This is the left body half of a walking toy insect, pushed together by a child. Positions are x tailward and y up from the middle axle, with depth leftward from the seam, in mm.

- Three 2 mm axles turn at x −16, 0 and 16, y 0; leg hubs start at depth 10.5.
- A 2 mm output shaft turns at (−8, 5.4) and passes out; its collar ends at 7.85. The wheels on it, between seam and collar, are 15.25 across.
- A fixed 2 mm shaft at (−14.3, 12.1) ends at 9.1; its gears end at 7.1.
- A 3.2 idler stem turns at (8, 5.4); its retainer ends at 4.4.
- Motor, 6 × 12, on the seam, 9.4 from the fixed shaft, 35° above forward.
- Wing pin, 2.6, at (−10.1, 24.6), depth 5 to 8. The wing's hinge bar fills the depth from the seam to 5. Closed, the wing droops 13.5° to the tail; it opens by 130°, to a stop on the head.
- Click spring of the right shell, 3.2 wide, 2.4 to 3.9 below the wing pin's axis, reaches 4.9 past the seam. The motor's two 0.5 leads pass under it at the seam and out at the neck.
- Eye cup, 18 wide, 3.1 socket, at (−26.4, 27.4), back at 5.
- Feeler plate, 6.1 × 4.1 × 1.2, below (−29.3, 32.7).
- Right shell: 1.4 sockets at (−27.3, 3.7), (9, −2), (19.9, 10.6), 2 past the seam; peg at (−18.5, 27.8). Its axle bosses and the wall round the output shaft's wheels also reach 2 past the seam.

Yearly need: 100,000.

Five turning shafts leave or meet this flank, so the piece is mostly a bearing plate with a head. I mould it in ABS with 1.2 mm walls, drawn square to the seam.

The output and idler bosses stop just short of what turns beside them: 8.0 mm from the seam at the output collar, 4.55 at the retainer. That leaves 0.15 mm of play and needs no washers. The shafts run in 2.08 mm bores and the idler's stem in 3.3. The axle and idler bores are straight only over their outer 2.8 mm, close to the load, and drafted behind.

The fixed shaft ends in a blind seat, which shuts it in. Three 1.4 mm pegs stand on slim posts and reach 2.8 mm into the other shell's sockets. At the head a socket with crush ribs takes the opposing peg. The motor's ribs are cut to 5.9 mm, so closing the body grips the can.

The part in FreeCAD (millimetres):

```python
"""Left shell."""

import FreeCAD as App
import Part
from FreeCAD import Vector
from math import atan2, cos, degrees, hypot, radians, sin, tan


def polar(centre, radius, angle):
    return centre[0] + radius * cos(radians(angle)), centre[1] + radius * sin(radians(angle))


AXLE_PITCH, GEAR_RISE = 16, 5.4
FRONT, MIDDLE, REAR = (-AXLE_PITCH, 0), (0, 0), (AXLE_PITCH, 0)
OUTPUT, IDLER = (-AXLE_PITCH / 2, GEAR_RISE), (AXLE_PITCH / 2, GEAR_RISE)
INNER_CENTRES, INNER_ANGLE, MOTOR_ANGLE = 9.2, 133, 145
UPPER = polar(OUTPUT, INNER_CENTRES, INNER_ANGLE)  # the short shaft, which the motor's axis meets
HINGE, EYE = (-10.1, 24.6), (-26.4, 27.4)
DRAFT = 0.75
RIB_DRAFT = 0.6
LEAD_IN, EDGE = 0.2, 0.3
PLAY = 0.15  # end play of a gear, and room beside a rib
CRUSH = 0.2
CRUSH_RIBS, RIB_ROOM = 5, 0.1  # their number, and the play between them
JOURNAL = 2.8  # the straight part of a deep hole; the rest is drafted
SHAFT_D = 2
SHORT_SHAFT = 17
SHORT_SHAFT_END = -7.9
COLLAR_LENGTH = 0.6
BEARING_BORE = SHAFT_D + 0.08
SEAT_BORE = SHAFT_D + 0.05  # the short shaft lies in two blind seats, which shut it in
HALF_WIDTH, WALL = 10.2, 1.2
FLANK_STEP, FLANK_LEDGE = 0.3, 0.2  # the flat flank stands a little proud of the head
HEAD_SWEEP = 69  # degrees of an ellipse between seam and flank
HEAD_ROWS = [  # a point of the seam, and where its section meets the flank: from the back over the nose to the tail
    ((2, 21), (2, 19.2)),
    ((-5, 24), (-5, 19)),
    ((-12.2, 28), (-12.5, 20.2)),
    ((-19.6, 31.8), (-19, 21.5)),
    ((-26, 33.2), (-23.8, 24)),
    ((-31.1, 32.1), (-26.4, 23.8)),
    ((-34.4, 29.4), (-27.8, 22.3)),
    ((-36.8, 24.6), (-28.6, 19.7)),
    ((-37.5, 19.2), (-28.9, 16.4)),
    ((-36.6, 12.4), (-28.4, 10.8)),
    ((-34.4, 6.9), (-27.4, 6.3)),
    ((-28.2, -1.2), (-24.1, -0.7)),
    ((-19.9, -5.6), (-18.8, -4.6)),
    ((-13.8, -6.8), (-13.6, -5.7)),
    ((-8, -6.9), (-8, -5.6)),
    ((4, -6.1), (4, -4.8)),
    ((16, -5.2), (16, -4)),
    ((27, -4.4), (27, -3.2)),
]
SEAM, FLANK = zip(*HEAD_ROWS)
FLANK_FIRST = 6  # the row at which the flank's edge comes out from under the eye
CREASE = [(25, 18), (-5, 18.9), (-27, 22.8)]  # the flank's upper edge, from behind the neck to the eye
BELLY_END, TAIL_FOOT, TAIL_TOP, NECK_FOOT = (10, -6.3), (19.4, -5.1), (24.3, 13.3), (-6.1, 18.8)
TAIL_FOOT_R, TAIL_TOP_R, FLANK_BLEND = 4, 3.3, 0.5  # the flank is blended into tail, back and neck
CHEEK = [(-8.6, 25.2), (-12.8, 26.3)]  # carries the hinge lug
SHELF = [(-6.7, 20.3), (-13, 21.5)]  # floor of the notch between the cheeks
FAR = 45  # beyond the shell
NOTCH_HALF, LUG_D, LUG_TAPER, LUG_END, LUG_BORE, LUG_EDGE = 5.2, 4.7, 3.5, 10.3, 2.1, 0.6
SEAT_FLOOR, SEAT_PLAY, EYE_PEG_D, EYE_PEG_LENGTH, EYE_PEG_CORE = 5, 0.2, 3.1, 3, 1.2
SLOT_AT, SLOT_TILT, SLOT_WIDTH, SLOT_HALF = (-29.3, 32.7), 17, 1.2, 2.2  # for the antenna
RIB, THIN_RIB, RIB_ROOT = 1.2, 1.15, HALF_WIDTH - WALL / 2
PROUD = 2  # the right shell's bosses and gear pocket reach into the left shell
BOSS_D = 4.7
IDLER_BOSS_D = 5.8
POCKET_R = 7.85
PEG_BOSS_D, PEG_D, PEG_LENGTH, PEG_DEPTH = 3.7, 1.4, 2.8, 3
PEGS = [((-27.3, 3.7), 222), ((9, -2), 274), ((19.9, 10.6), 32)]  # chin, belly and tail: place, and the way to the wall
HEAD_PEG = ((-18.5, 27.8), 63)
CRADLE_TOP, CRADLE_SADDLES, CRADLE_PINCH = 0.9, (12.3, 18.5), 0.1  # the saddles pinch the motor's can
CHANNEL_LOW, CHANNEL_HIGH = [(-17, 20.8), (-20.6, 20.8)], [(-13.7, 23.6), (-19.3, 23.6), (-24.5, 27.1)]
LEAD_NOTCH_FLOOR = 19
LEAD_NOTCH_HALF = 1.2
HATCH = [(-14.6, 19), (-8.6, 19), (-7.8, 22.7), (-14.6, 22.7)]  # opens the shelf for the wing's click spring, and for the leads below it
MOTOR_D = 6
MOTOR_LENGTH = 12
MOTOR_FACE = 9.4
MOTOR_PINION = (0.4, 6, 0.3, 3.4, 1.65)  # module, teeth, profile shift, tip and root diameter
COMPOUND_LENGTH = 4.6
BLUE_LENGTH = 2.4
CROWN_LENGTH = 5.6
CROWN_BOSS, CROWN_PLAY = -3.2, 0.07  # at each of the three faces on the short shaft; the crown's teeth run free with all of it taken up
CROWN_BACK, FIRST_COMPOUND = CROWN_BOSS + CROWN_PLAY, 0.1  # levels of the gears' right faces
SECOND_COMPOUND = CROWN_BACK + CROWN_LENGTH + CROWN_PLAY
BLUE_GEAR = FIRST_COMPOUND + COMPOUND_LENGTH + PLAY
COLLAR = BLUE_GEAR + BLUE_LENGTH
STEM_D = 3.2
STEM_END = 1.3
STEM_PLAY = 0.1
RETAINER_LENGTH = 4.4
RETAINER_FLOOR = 1.3
IDLER_BOSS = STEM_END - RETAINER_FLOOR + RETAINER_LENGTH + PLAY
CUP_D = 18
CUP_BACK_D = 8
CUP_BOWL_R = (CUP_D - CUP_BACK_D) / 2
WING_TOP = 1
PIN_D = 2.6
PIN_END = 8
PIN_PLAY = 0.1
WING_OPEN = 130  # the wing's front rim then lies on a land of the head, 4.8 from the hinge
PLATE_LENGTH, PLATE_WIDTH, PLATE_THICK, PLATE_DEPTH, PLATE_PLAY = 6.1, 4.1, 1.2, 1.8, 0.1
LOOP_ROOM = 0.7
WING_DROOP = 13.5


def inward(points, distance):
    """An anticlockwise row of points, moved inward."""
    ways = [(Vector(*b) - Vector(*a)).normalize() for a, b in zip(points, points[1:])]
    ways = [(before + after).normalize() for before, after in zip(ways[:1] + ways, ways + ways[-1:])]
    return [(x - way.y * distance, y + way.x * distance) for (x, y), way in zip(points, ways)]


def fair(points, level, first=0):
    """A spline through one point for each of HEAD_ROWS, spaced as along the seam so that all sections run alike."""
    steps = [hypot(b[0] - a[0], b[1] - a[1]) for a, b in zip(SEAM, SEAM[1:])]
    curve = Part.BSplineCurve()
    curve.interpolate(
        Points=[Vector(x, y, level) for x, y in points[first:]],
        Parameters=[float(sum(steps[:k])) for k in range(first, len(points))],
    )
    return curve.toShape()


def edges_at(shape, level):
    """The edges that lie at a level."""
    return [e for e in shape.Edges if abs(e.CenterOfMass.z - level) < 1e-4]


def drafted_prism(points, height, radii={}, inset=0):
    """A prism on an anticlockwise polygon, its sides drafted inward. Corners in radii are round; reflex corners open into cones."""
    shrink = height * tan(radians(DRAFT))
    corners, faces = [], []
    for before, point, after in zip(points[-1:] + points, points, points[1:] + points[:1]):
        at = Vector(*point)
        way_in, way_out = (at - Vector(*before)).normalize(), (Vector(*after) - at).normalize()
        first, last = Vector(way_in.y, -way_in.x, 0), Vector(way_out.y, -way_out.x, 0)
        middle = (first + last).normalize()
        miter = middle * (1 / middle.dot(first))
        turn = degrees(atan2(way_in.cross(way_out).z, way_in.dot(way_out)))
        radius = max(radii.get(point, 0) - inset, 0)
        centre = at - miter * (inset + radius)
        is_round = radius > 0 or turn < 0
        ways = (first, middle, last) if is_round else (miter, miter, miter)
        low = [centre + way * radius for way in ways]
        high = [centre + way * (radius - shrink) + Vector(0, 0, height) for way in ways]
        corners.append((low, high))
        if is_round:
            faces += Part.makeLine(low[0], high[0]).revolve(centre, Vector(0, 0, turn), abs(turn)).Faces
    pairs = list(zip(corners, corners[1:] + corners[:1]))
    for (low, high), (next_low, next_high) in pairs:
        faces.append(Part.Face(Part.makePolygon([low[2], next_low[0], next_high[0], high[2], low[2]])))
    for end in (0, 1):
        rim = []
        for corner, following in pairs:
            arc = corner[end]
            if (arc[2] - arc[0]).Length > 1e-6:
                rim.append(Part.Arc(*arc).toShape())
            rim.append(Part.makeLine(arc[2], following[end][0]))
        faces.append(Part.Face(Part.Wire(rim)))
    return Part.makeSolid(Part.makeShell(faces))


def bore(diameter, start, end, at=(0, 0), straight=None, lead=LEAD_IN):
    """A hole along z with a lead-in at start. If straight is given, it is drafted up to that length before its end."""
    way, radius = 1 if end > start else -1, diameter / 2
    drafted = abs(end - start) - straight if straight else 0
    mouth = radius + drafted * tan(radians(DRAFT))
    knee = [(radius, start + way * drafted)] if drafted else []
    points = [(0, start), (mouth + lead, start), (mouth, start + way * lead), *knee, (radius, end), (0, end), (0, start)]
    section = Part.Face(Part.makePolygon([Vector(x, 0, z) for x, z in points]))
    return section.revolve(Vector(0, 0, 0), Vector(0, 0, 1), 360).translated(Vector(*at))


def socket(peg_d, start, end, at=(0, 0), crush=CRUSH):
    """A hole with crush ribs along z, and a lead-in at start.

    Sharp ribs that a round peg crushes to fit, with room between them; one lies toward -y.
    """
    flat, tip = (peg_d + RIB_ROOM) / 2, (peg_d - crush) / 2
    half_step = 90 / CRUSH_RIBS
    corner = flat / cos(radians(half_step))
    foot, foot_angle = hypot(flat, flat - tip), degrees(atan2(flat - tip, flat))
    points = []
    for k in range(CRUSH_RIBS):
        way = -90 + k * 360 / CRUSH_RIBS
        points += [
            polar(at, foot, way - foot_angle),
            polar(at, tip, way),
            polar(at, foot, way + foot_angle),
            polar(at, corner, way + half_step),
            polar(at, corner, way + 3 * half_step),
        ]
    section = Part.Face(Part.makePolygon([Vector(x, y, start) for x, y in points + points[:1]]))
    hole = section.extrude(Vector(0, 0, end - start))
    return hole.fuse(bore(peg_d - crush - RIB_ROOM, start, end, at, lead=LEAD_IN + crush / 2))


SLOT_PLACE = App.Placement(Vector(*SLOT_AT), App.Rotation(Vector(0, 0, 1), SLOT_TILT))


def on_motor(along, across=0):
    """A point beside the motor's axis."""
    return polar(polar(UPPER, along, MOTOR_ANGLE), across, MOTOR_ANGLE - 90)


def head(inset):
    """Head and belly, lofted from the seam to the flank, inset below the skin."""
    top = HALF_WIDTH - (inset or FLANK_STEP)
    seam, flank = inward(SEAM, inset), inward(FLANK, inset + FLANK_LEDGE)
    sweep, sections = radians(HEAD_SWEEP), 8
    wires = []
    for turn in (sweep * k / sections for k in range(sections + 1)):
        rise, share = sin(turn) / sin(sweep), (1 - cos(turn)) / (1 - cos(sweep))
        row = [(a[0] + (b[0] - a[0]) * share, a[1] + (b[1] - a[1]) * share) for a, b in zip(seam, flank)]
        row = inward(row, top * (rise - share) * tan(radians(DRAFT)))
        level = top * rise
        back = Part.makePolygon([Vector(x, y, level) for x, y in (row[-1], (FAR, FAR / 2), row[0])])
        wires.append(Part.Wire([fair(row, level), *back.Edges]))
    return Part.makeLoft(wires, True, False, False, 8)


def trunk(neck, inset):
    """What the tail, the back and the neck leave of the head's loft."""
    side = [(-FAR, -FAR), (BELLY_END[0], -FAR), BELLY_END, TAIL_FOOT, TAIL_TOP, NECK_FOOT, *neck, (neck[-1][0], FAR), (-FAR, FAR)]
    part = drafted_prism(side, HALF_WIDTH, {TAIL_FOOT: TAIL_FOOT_R, TAIL_TOP: TAIL_TOP_R}, inset)
    if not inset:
        part = part.makeFillet(FLANK_BLEND, edges_at(part, HALF_WIDTH))
    return part


def eye_seat(inset):
    """The hollow of the head in which an eye cup lies."""
    flat, bowl = CUP_BACK_D / 2 + SEAT_PLAY, CUP_BOWL_R + inset
    floor = SEAT_FLOOR - inset
    slant = bowl * sin(radians(45))
    start, end = Vector(flat, 0, floor), Vector(flat + bowl, 0, floor + bowl)
    arc = Part.Arc(start, Vector(flat + slant, 0, floor + bowl - slant), end).toShape()
    rest = Part.makePolygon([end, Vector(flat + bowl, 0, floor + 2 * bowl), Vector(0, 0, floor + 2 * bowl), Vector(0, 0, floor), start])
    section = Part.Face(Part.Wire([arc, *rest.Edges]))
    return section.revolve(Vector(0, 0, 0), Vector(0, 0, 1), 360).translated(Vector(*EYE))


def hollow(inset):
    """The room inside a half shell, inset below the skin."""
    return head(inset).common(trunk(SHELF, inset)).cut(eye_seat(inset))


def half_shell():
    """The skin with its flank, hinge lug, eye seat and eye peg, hollowed."""
    crease = Part.makePolygon([Vector(x, y, HALF_WIDTH) for x, y in (FLANK[-1], *CREASE, FLANK[FLANK_FIRST])])
    outline = Part.Wire([fair(FLANK, HALF_WIDTH, FLANK_FIRST), *crease.Edges])
    flank = Part.Face(outline).extrude(Vector(0, 0, -WALL - FLANK_STEP))
    part = head(0).fuse(flank).common(trunk(CHEEK, 0)).cut(eye_seat(0))
    lug_length = LUG_END - NOTCH_HALF + PLAY
    lug = Part.makeCone(LUG_D / 2, LUG_D / 2 - lug_length * tan(radians(LUG_TAPER)), lug_length, Vector(*HINGE, NOTCH_HALF - PLAY))
    lug = lug.makeFillet(LUG_EDGE, edges_at(lug, LUG_END))
    eye_peg = Part.makeCylinder(EYE_PEG_D / 2, EYE_PEG_LENGTH, Vector(*EYE, SEAT_FLOOR))
    eye_peg = eye_peg.makeChamfer(EDGE, edges_at(eye_peg, SEAT_FLOOR + EYE_PEG_LENGTH))
    part = part.fuse([lug, eye_peg])
    part = part.cut(bore(EYE_PEG_CORE, SEAT_FLOOR + EYE_PEG_LENGTH, SEAT_FLOOR, EYE, lead=LEAD_IN / 2))
    return part.cut(hollow(WALL))


def openings():
    """Cut from the seam: the notch for the wing's hinge bar with its stop, the hatch, the way out for the leads, and the antenna's slot."""
    rear, front = SHELF
    behind, lean = (2 * rear[0] - front[0], 2 * rear[1] - front[1]), WING_OPEN - WING_DROOP
    rim = polar(HINGE, WING_TOP, lean + 90)  # on the top of the open wing
    land, beyond = polar(rim, (front[0] - rim[0]) / cos(radians(lean)), lean), polar(rim, 2 * LUG_D, lean)
    notch = drafted_prism([front, behind, (behind[0], beyond[1]), beyond, land], NOTCH_HALF)
    hatch = drafted_prism(HATCH, NOTCH_HALF)
    lead_notch = Part.makeBox(LUG_D, LUG_D / 2, LEAD_NOTCH_HALF, Vector(HINGE[0], LEAD_NOTCH_FLOOR, 0))
    half, depth = SLOT_WIDTH / 2, PLATE_DEPTH + PLATE_THICK + LOOP_ROOM
    left, right = Vector(-half, -depth, SLOT_HALF - half), Vector(half, -depth, SLOT_HALF - half)
    arc = Part.Arc(right, Vector(0, -depth, SLOT_HALF), left).toShape()
    rest = Part.makePolygon([left, Vector(-half, -depth, 0), Vector(half, -depth, 0), right])
    slot = Part.Face(Part.Wire([arc, *rest.Edges])).extrude(Vector(0, 2 * depth, 0))
    return [notch, hatch, lead_notch, slot.transformed(SLOT_PLACE.toMatrix())]


def rib(start, end, top, width=RIB):
    """A drafted rib with round ends, from the flank to the level top."""
    way = (Vector(*end) - Vector(*start)).normalize()
    side = Vector(-way.y, way.x, 0)
    wires = []
    for level, radius in ((top, width / 2 - (RIB_ROOT - top) * tan(radians(RIB_DRAFT))), (RIB_ROOT, width / 2)):
        a, b = Vector(*start, level), Vector(*end, level)
        wires.append(Part.Wire([
            Part.makeLine(a - side * radius, b - side * radius),
            Part.Arc(b - side * radius, b + way * radius, b + side * radius).toShape(),
            Part.makeLine(b + side * radius, a + side * radius),
            Part.Arc(a + side * radius, a - way * radius, a - side * radius).toShape(),
        ]))
    return Part.makeLoft(wires, True, True)


def boss(at, diameter, top):
    """A drafted boss from the flank to the level top."""
    height = RIB_ROOT - top
    return Part.makeCone(diameter / 2 - height * tan(radians(DRAFT)), diameter / 2, height, Vector(*at, top))


def peg_boss(at, way, top, width=PEG_BOSS_D):
    """A boss for a peg or its socket, joined to the wall beside it."""
    return rib(at, polar(at, PEG_BOSS_D + WALL, way), top, width)


def peg(at, start):
    """A peg that points from the level start into the other shell."""
    part = Part.makeCylinder(PEG_D / 2, PEG_LENGTH, Vector(*at, start - PEG_LENGTH))
    return part.makeChamfer(LEAD_IN, edges_at(part, start - PEG_LENGTH))


def lug_hole():
    """The open end of a hinge lug, and the bearing of the wing's pin behind it."""
    return bore(LUG_BORE, LUG_END, PIN_END, HINGE, lead=LEAD_IN / 2).fuse(bore(PIN_D + PIN_PLAY, NOTCH_HALF, PIN_END + 2 * PLAY, HINGE))


def pocket():
    """The room in which the wheels on the output shaft turn."""
    height = PROUD + HALF_WIDTH
    return Part.makeCone(POCKET_R + height * tan(radians(DRAFT)), POCKET_R, height, Vector(*OUTPUT, -PROUD))


def head_ribs():
    """The motor's cradle, the channel for its leads and the seat of the antenna plate: alike in both shells."""
    side, front, rear = (MOTOR_D + RIB) / 2 + PLAY, MOTOR_FACE - RIB / 2, MOTOR_FACE + MOTOR_LENGTH + RIB / 2
    parts = []
    for across in (-side, side):
        parts.append(rib(on_motor(front, across), on_motor(rear + MOTOR_D, across), CRADLE_TOP))
    for along in (front, *CRADLE_SADDLES, rear):
        parts.append(rib(on_motor(along, -side), on_motor(along, side), CRADLE_TOP, THIN_RIB))
    parts += [rib(*CHANNEL_LOW, 0), rib(*CHANNEL_HIGH[:2], 0)]
    parts.append(rib(*CHANNEL_HIGH[1:], 0, THIN_RIB))
    width, depth = PLATE_WIDTH + 2 * RIB, PLATE_DEPTH + PLATE_THICK + LOOP_ROOM + RIB
    seat = Part.makeBox(width, depth, SEAT_FLOOR - CRADLE_TOP, Vector(-width / 2, -depth, CRADLE_TOP))
    parts.append(seat.transformed(SLOT_PLACE.toMatrix()))
    x, y, z = (size + 2 * PLATE_PLAY for size in (PLATE_WIDTH, PLATE_THICK, PLATE_LENGTH))
    plate = Part.makeBox(x, y, z, Vector(-x / 2, -PLATE_DEPTH - PLATE_THICK / 2 - y / 2, -z / 2))
    axis = Vector(*polar((0, 0), 1, MOTOR_ANGLE))  # toward the motor's rear
    can = Part.makeCylinder((MOTOR_D - CRADLE_PINCH) / 2, MOTOR_LENGTH - 2 * PLAY, Vector(*on_motor(MOTOR_FACE + PLAY)), axis)
    pinion = Part.makeCylinder(MOTOR_PINION[3] / 2 + 2 * PLAY, 4 * RIB, Vector(*on_motor(MOTOR_FACE + PLAY - 2 * RIB)), axis)
    return parts[0].multiFuse(parts[1:]).cut([plate.transformed(SLOT_PLACE.toMatrix()), can, pinion])


upper_boss, output_boss = SECOND_COMPOUND + COMPOUND_LENGTH + CROWN_PLAY, COLLAR + COLLAR_LENGTH + PLAY
ribs = head_ribs().fuse([
    *(peg_boss(at, way, PROUD, PEG_D + 2 * LEAD_IN) for at, way in PEGS),
    peg_boss(*HEAD_PEG, 0),
])
ribs = ribs.common(hollow(WALL / 2))
bosses = [boss(at, BOSS_D, PROUD + PLAY).cut(pocket()) for at in (FRONT, MIDDLE, REAR)]
bosses += [boss(UPPER, BOSS_D, upper_boss), boss(OUTPUT, BOSS_D, output_boss), boss(IDLER, IDLER_BOSS_D, IDLER_BOSS)]
shell = half_shell().fuse([ribs, *bosses, *(peg(at, PROUD) for at, _ in PEGS)])
shell = shell.cut(openings())
shell = shell.cut([
    *(bore(BEARING_BORE, PROUD + PLAY, HALF_WIDTH, at, JOURNAL, LEAD_IN / 2) for at in (FRONT, MIDDLE, REAR)),
    bore(BEARING_BORE, output_boss, HALF_WIDTH, OUTPUT),
    bore(STEM_D + STEM_PLAY, IDLER_BOSS, HALF_WIDTH, IDLER, JOURNAL, LEAD_IN / 2),
    bore(SEAT_BORE, upper_boss, SHORT_SHAFT_END + SHORT_SHAFT + PLAY, UPPER),
    socket(PEG_D, 0, PEG_DEPTH, HEAD_PEG[0]),
    lug_hole(),
])

result = shell.removeSplitter()
Part.show(result)
```
